Background: a snap hook hangs from its swivel by this one part, which sits on top of the hook's shank and turns with it.

Requirements, measured upward from the face that bears on the thrust washer:

- Shank thread M18 × 1.5, from 1.5 mm below the face to 11 mm above it.
- Load 4.9 kN in use; it must hold 19.6 kN.
- The thrust washer is 25 mm outside and 18.6 mm inside.
- It is locked by a bought spring pin, 3 × 26 mm, which passes through the shank 4 mm above the face. The pin must be gripped at both ends.
- It lies between two legs 28 mm apart and goes in from the side.
- It must be held still while the shank is screwed in.
- Salt water; 2,000 a year.

The washer and the legs settle the outside: 25 mm round covers the washer and leaves 1.5 mm to each leg. Two flats at 22 mm give a vise its grip while the shank is screwed in.

The height is 9.5 mm. Taking half the thread's cylinder as shear area, π × 16.2 × 9.5/2 = 242 mm², the thread sees 20 MPa in use and 81 MPa at 19.6 kN. 316 is ample for that and stands the salt.

The pin's 3 mm hole lies 4 mm up and at 45° to the flats, so it comes out on the round part, where the wall is 3.5 mm at each end.

It is turned from bar, with the thrust face cut in the same chucking as the thread so that the two are square. The flats are then milled and the hole drilled in a jig. The round outer edges have 0.4 mm chamfers.

The part in FreeCAD (millimetres):

```python
"""Nut."""

import FreeCAD as App
import Part
from FreeCAD import Vector

EDGE = 0.4  # chamfers on the round outer edges
SHANK_D = 18
NUT_D = 25
NUT_H = 9.5
NUT_FLATS = 22
LOCK_D = 3
LOCK_H = 4
LOCK_TURN = -45

# wider than the nut, so that only the flats cut it
flats = Part.makeBox(2 * NUT_D, NUT_FLATS, NUT_H, Vector(-NUT_D, -NUT_FLATS / 2, 0))

lock_hole = Part.makeCylinder(
    LOCK_D / 2, 2 * NUT_D, Vector(-NUT_D, 0, LOCK_H), Vector(1, 0, 0)
).rotated(Vector(0, 0, 0), Vector(0, 0, 1), LOCK_TURN)

nut = Part.makeCylinder(NUT_D / 2, NUT_H)
nut = nut.makeChamfer(EDGE, [e for e in nut.Edges if isinstance(e.Curve, Part.Circle)])
# turn the seam to where a flat removes it, so that the round sides stay whole
nut = nut.rotated(Vector(0, 0, 0), Vector(0, 0, 1), 90)
nut = nut.common(flats)
nut = nut.cut(Part.makeCylinder(SHANK_D / 2, NUT_H))
nut = nut.cut(lock_hole)

result = nut
Part.show(result)
```
